It closes a 60 mm stepper motor and carries its rear bearing, angle sensor and cable outlet. z runs rearward from the stator's rear face, y up from the axis.

- Stator: bore 38, air gap 0.075; 60 mm square, R5 hollows at (±25, ±25).
- Coil ends: bore 40.6, 27.2 to each of eight flats, z 7.8; at the eight corners, from 25.3 out, their rim drops to z 3.2 over a width of 9; a board tongue 9 wide leaves upward.
- Bearing 26 x 8 from z 0, sliding; wave washer 24 x 1.5 behind it; stop after 0.3.
- Shaft 9.6.
- Shield 38, z 11.5; two M2 at ±(14.8, -6.1).
- Sensor stator 48 x 3, z 16.5; four M2, 44 circle, on the diagonals. Its board, 10 wide to y 28 and forward to z 11.8, swings ±4 degrees; its plug enters from above.
- M3 tie screws at (-17, 26.5), end cover's M2.5 at (17, 26.5), z 19.5; both every quarter turn.
- Cable cover: 27 wide, y 30.1; M2.5 at x ±10.5, z 6.
- 30,000 yearly.

So many rooms in one piece call for a die casting, in A380. Two cores meet at a web: the eight-sided coil room ends at z 9 and the sensor's room at 11.5. On the flats the outer wall is 2.1 mm at the stator.

The air gap hangs on two surfaces, a 37.99 spigot 1.5 high and the 26 mm bearing bore, so both are turned in one holding. The washer lies in a 24.5 mm recess. Its rim, at z 8.3, catches the outer ring after 0.3 mm.

The sensor's seat, 48.01 mm, is turned from the other side on four ledges at the diagonals. A bay 16.5 wide lets its board swing, and a hatch from the top admits the plug. The bay leaves 1.5 mm under the cover's seat.

A window 11 wide passes the board tongue. Tie screws sit in notches open to the outside, and two bosses give the cable cover's screws their thread.

The part in build123d (millimetres):

```python
"""Rear bracket."""

import functools
import math
from build123d import *

FRAME = 60
HALF = FRAME / 2
LAND = 14.5  # half the flat of a side; a slight facet runs on to each lobe
FACET_DROP = 0.8
LOBE_R = 1.5
RELIEF_R = 5  # hollow corners, round the heads of the mounting screws
SCREW_ACROSS, SCREW_OUT = 17, 26.5  # tie screws and cover screws alternate round the eight lobes
STOCK = 0.4  # machining stock on the castings
DRAFT, CORE_DRAFT = 1, 3  # degrees on outside walls and on cores
MOUNT_SQUARE = 50
FRONT_L = 10.5
SHEET = 0.5
STATOR_SHEETS = 110
STACK_L = STATOR_SHEETS * SHEET  # held to 0.25 either way: the die gauges the strip and stacks to length, not to a count
REAR_L = 19.5
REAR_X = FRONT_L + STACK_L
POLES = 8
POLE_STEP = 360 / POLES
BORE = 38
TIE_HOLE = 3.4
BEARING_D = 26
BEARING_W = 8
SPIGOT_D, SPIGOT_H = BORE - 0.01, 1.5
WAVE_H = 1.5
WAVE_ROOM_D, END_FLOAT = 24.5, 0.3
REAR_SEAT = BEARING_W + END_FLOAT
POCKET, POCKET_R = 27.9, 3  # eight-sided room for the end turns
REAR_FLOOR = 9
LEAD_IN = 0.3
TIE_SEAT, TIE_ROOM = 17, 3.4
SENSOR_ROOM_D, SENSOR_FLOOR, TAIL_HOLE = 52, 11.5, 14
LEDGE, LEDGE_W, LEDGE_IN = 16.5, 8, 20.1
WINDOW_W, WINDOW_FOOT = 11, 25  # the phase board's tongue stands in it
BAY_W, BAY_TOP, BAY_FLOOR = 16.5, 28.6, 11  # room for the resolver's board to swing as it is set
HATCH_W, HATCH_L, HATCH_R, HATCH_DEPTH = 14, 5.5, 2.2, 2.6  # the way down to the resolver's socket
PAD_H = 0.1  # bare seat of the cable cover, just over the stator's paint
BOSS_W, BOSS_Z, BOSS_FOOT = 5.2, 3.8, 24.6  # for the cable cover's screws, clear of the top coil
SENSOR_D = 48
SENSOR_SEAT_D = SENSOR_D + 0.01
CLAMP_CIRCLE = 44
SHIELD_CIRCLE = 32
OUTLET_X = 74.5
HOOD_W = 27
HOOD_SCREW_X = -3
HOOD_SCREW_Y = 10.5
BOTTOM = (Align.CENTER, Align.CENTER, Align.MIN)


def tan(angle):
    return math.tan(math.radians(angle))


def polar(radius, angle):
    """The point so many degrees clockwise from straight up."""
    return radius * math.sin(math.radians(angle)), radius * math.cos(math.radians(angle))


def turned(corners, angle):
    """Corners turned clockwise about the origin."""
    s, c = polar(1, angle)
    return [(x * c + y * s, y * c - x * s, *rest) for x, y, *rest in corners]


def around(corners, count):
    return [p for k in range(count) for p in turned(corners, k * 360 / count)]


def outline(corners, z=0):
    """The face inside a clockwise outline, looking up at height z."""
    with BuildSketch(Plane.XY.offset(z)) as face:
        Polygon(*[c[:2] for c in reversed(corners)], align=None)
        for radius in {c[2] for c in corners} - {0}:
            spots = [Vector(c[:2]) for c in corners if c[2] == radius]
            fillet([v for v in face.vertices() if any((Vector(v) - s).length < 1e-4 for s in spots)], radius)
    return face.sketch


def section(points):
    """A half section (radius, z) to revolve about z."""
    with BuildSketch(Plane.XZ) as face:
        Polygon(*points, align=None)
    return face.sketch


def oblong(left, right, low, high, radius):
    return [(left, high, radius), (right, high, radius), (right, low, radius), (left, low, radius)]


def octagon(apothem, radius):
    return around([(apothem * tan(POLE_STEP / 2), apothem, radius)], POLES)


def lobe_notch(room, side):
    """Room for a screw head in the lobe left (-1) or right (1) of the top face, open to the outside."""
    notch = oblong(SCREW_ACROSS - room, HALF + 2, SCREW_OUT - room, HALF + 2, 0)
    notch[3] = (*notch[3][:2], room)
    return notch if side > 0 else [(-x, y, r) for x, y, r in reversed(notch)]


LOBE = MOUNT_SQUARE / 2 - RELIEF_R
BODY = around([(LAND, HALF, 3), (LOBE, HALF - FACET_DROP, LOBE_R), (LOBE, LOBE, RELIEF_R), (HALF - FACET_DROP, LOBE, LOBE_R), (HALF, LAND, 3)], 4)
TIE_SPOTS = around([(-SCREW_ACROSS, SCREW_OUT)], 4)
END_SPOTS = around([(SCREW_ACROSS, SCREW_OUT)], 4)
CLAMP_SPOTS = around([polar(CLAMP_CIRCLE / 2, POLE_STEP)], 4)
SHIELD_SPOTS = around([polar(SHIELD_CIRCLE / 2, 2.5 * POLE_STEP)], 2)
HOOD_SPOTS = [(HOOD_SCREW_X, side * HOOD_SCREW_Y) for side in (-1, 1)]
HOOD_SCREW_Z = OUTLET_X + HOOD_SCREW_X - REAR_X
END_THREAD = (2.5, 2.05, 6, 7)
HOOD_THREAD = (2.5, 2.05, 7, 8)
CLAMP_THREAD = (2, 1.6, 3.8, 4.6)
SHIELD_THREAD = (2, 1.6, 4.2, 5)


def tapped(thread, drill, tap_depth, drill_depth):
    """What tap drill and tap take out, from z = 0 down."""
    point = drill_depth + drill / 2 / tan(59)
    with BuildPart() as hole:
        revolve(section([(0, 0), (0, -point), (drill / 2, -drill_depth), (drill / 2, -tap_depth), (thread / 2, -tap_depth), (thread / 2, 0)]), Axis.Z)
    return hole.part


def cone(radius, start, end, angle):
    """A drafted round body, of that radius at z = start and narrowing toward z = end."""
    with BuildPart() as body:
        revolve(section([(0, start), (radius, start), (radius - abs(end - start) * tan(angle), end), (0, end)]), Axis.Z)
    return body.part


def prism(corners, start, end, angle=0):
    """A drafted prism, of that outline at z = start and narrowing toward z = end."""
    with BuildPart() as body:
        extrude(outline(corners, start), end - start, clean=False)
        if angle:
            draft(body.faces().filter_by(Plane.XY, reverse=True), Plane((0, 0, start), z_dir=(0, 0, end - start)), angle)
    return body.part


def level(part, z):
    """The edges that lie at height z."""
    return [e for e in part.edges() if all(abs((e @ t).Z - z) < 1e-4 for t in (0, 0.5, 1))]


def hub(root, tip):
    """A bearing hub as cast."""
    return cone(BORE / 2 + STOCK + abs(tip - root) * tan(CORE_DRAFT), root, tip, CORE_DRAFT)


def bearing_core(mouth, floor):
    """A bearing's pocket as cast."""
    with BuildPart() as core:
        add(cone(BEARING_D / 2 - STOCK, mouth, floor, 2))
        fillet(level(core, floor), 0.6)
    return core.part


def rear_core():
    """The rear pocket, with the wave washer's recess in its floor."""
    with BuildPart() as core:
        add(bearing_core(-SPIGOT_H - STOCK, REAR_SEAT - STOCK))
        add(cone(WAVE_ROOM_D / 2 - 2 * STOCK, BEARING_W - STOCK, BEARING_W + WAVE_H - STOCK, 2 * CORE_DRAFT))
    return core.part


def stator_seat(face, way, floor):
    """What the lathe takes from a bracket's inner side: its face, the spigot and the bearing's bore."""
    spigot, bore = SPIGOT_D / 2, BEARING_D / 2
    points = [(0, floor), (bore, floor), (bore, SPIGOT_H - LEAD_IN), (bore + LEAD_IN, SPIGOT_H), (spigot - LEAD_IN, SPIGOT_H),
              (spigot, SPIGOT_H - LEAD_IN), (spigot, 0), (FRAME, 0), (FRAME, 2 * SPIGOT_H), (0, 2 * SPIGOT_H)]
    return section([(r, face + way * z) for r, z in points])


def cable_window():
    """The notch in the rear bracket's top wall, open toward the stator; the cable bush stands on its rim."""
    return prism(oblong(-WINDOW_W / 2, WINDOW_W / 2, WINDOW_FOOT, HALF + 5, 1.5), -STOCK, REAR_FLOOR, CORE_DRAFT)


@functools.cache
def rear_coil_room():
    with BuildPart() as room:
        add(prism(octagon(POCKET, POCKET_R), -STOCK, REAR_FLOOR, CORE_DRAFT))
        add(hub(REAR_FLOOR, -STOCK), mode=Mode.SUBTRACT)
        fillet(room.faces().sort_by(Axis.Z)[-1].edges(), 0.8)
        with Locations([(y, 0) for _, y in HOOD_SPOTS]):
            add(prism(oblong(-BOSS_W / 2, BOSS_W / 2, BOSS_FOOT - 0.4, HALF, 1.5), REAR_FLOOR + 1, BOSS_Z, CORE_DRAFT), mode=Mode.SUBTRACT)
    return room.part


@functools.cache
def rear_sensor_room():
    with BuildPart() as room:
        add(cone(SENSOR_ROOM_D / 2, REAR_L, SENSOR_FLOOR, CORE_DRAFT))
        fillet(room.edges().sort_by(Axis.Z)[0], 0.8)
        add(prism(oblong(-BAY_W / 2, BAY_W / 2, LEDGE_IN + 1, BAY_TOP, 1.5), REAR_L, BAY_FLOOR, CORE_DRAFT))
        with PolarLocations(0, 4, POLE_STEP):
            add(prism(oblong(-LEDGE_W / 2, LEDGE_W / 2, LEDGE_IN - 0.3, HALF, 1.5), SENSOR_FLOOR - 1, LEDGE + STOCK, CORE_DRAFT), mode=Mode.SUBTRACT)
            add(prism(oblong(-LEDGE_W / 2 + 0.6, LEDGE_W / 2 - 0.6, SENSOR_D / 2 - 0.7, HALF, 1), LEDGE, REAR_L + 1, CORE_DRAFT), mode=Mode.SUBTRACT)
    return room.part


@functools.cache
def rear_casting():
    pad = oblong(-HOOD_W / 2, HOOD_W / 2, HALF - 2, HALF + PAD_H + 1.5 * STOCK, 0)
    with BuildPart() as casting:
        add(prism(BODY, -STOCK, REAR_L, DRAFT))
        add(prism(pad, -STOCK, REAR_L, DRAFT))
        add(rear_coil_room(), mode=Mode.SUBTRACT)
        add(cone(BORE / 2 + STOCK, -STOCK, -SPIGOT_H - STOCK, CORE_DRAFT))
        add(rear_sensor_room(), mode=Mode.SUBTRACT)
        add(cable_window(), mode=Mode.SUBTRACT)
        add(rear_core(), mode=Mode.SUBTRACT)
        add(cone(TAIL_HOLE / 2 - STOCK, SENSOR_FLOOR, BEARING_W, 2 * CORE_DRAFT), mode=Mode.SUBTRACT)
        with PolarLocations(0, 4):
            add(prism(lobe_notch(TIE_ROOM, -1), REAR_L, TIE_SEAT, CORE_DRAFT), mode=Mode.SUBTRACT)
    return casting.part


with BuildPart() as bracket:
    add(rear_casting())
    revolve(stator_seat(0, -1, -REAR_SEAT), Axis.Z, mode=Mode.SUBTRACT)
    Cylinder(WAVE_ROOM_D / 2, BEARING_W + WAVE_H, align=BOTTOM, mode=Mode.SUBTRACT)
    Cylinder(TAIL_HOLE / 2, REAR_L, align=BOTTOM, mode=Mode.SUBTRACT)
    # seat of the resolver
    recess = SENSOR_SEAT_D / 2
    revolve(section([(0, LEDGE), (recess, LEDGE), (recess, REAR_L - LEAD_IN), (recess + LEAD_IN, REAR_L), (0, REAR_L)]), Axis.Z, mode=Mode.SUBTRACT)
    with Locations((0, HALF + PAD_H + 1, REAR_L / 2)):
        Box(FRAME, 2, 2 * REAR_L, mode=Mode.SUBTRACT)
    with BuildSketch(Plane.XZ.offset(-HALF - PAD_H)), Locations((0, BAY_FLOOR + HATCH_L / 2)):
        RectangleRounded(HATCH_W, HATCH_L, HATCH_R)
    extrude(amount=HATCH_DEPTH, mode=Mode.SUBTRACT)
    with Locations(*TIE_SPOTS):
        Hole(TIE_HOLE / 2)
    for spots, z, thread in ((END_SPOTS, REAR_L, END_THREAD), (CLAMP_SPOTS, LEDGE, CLAMP_THREAD), (SHIELD_SPOTS, SENSOR_FLOOR, SHIELD_THREAD)):
        with Locations([(x, y, z) for x, y in spots]):
            add(tapped(*thread), mode=Mode.SUBTRACT)
    with Locations([Location((y, HALF + PAD_H, HOOD_SCREW_Z), (-90, 0, 0)) for _, y in HOOD_SPOTS]):
        add(tapped(*HOOD_THREAD), mode=Mode.SUBTRACT)

result = bracket.part
```
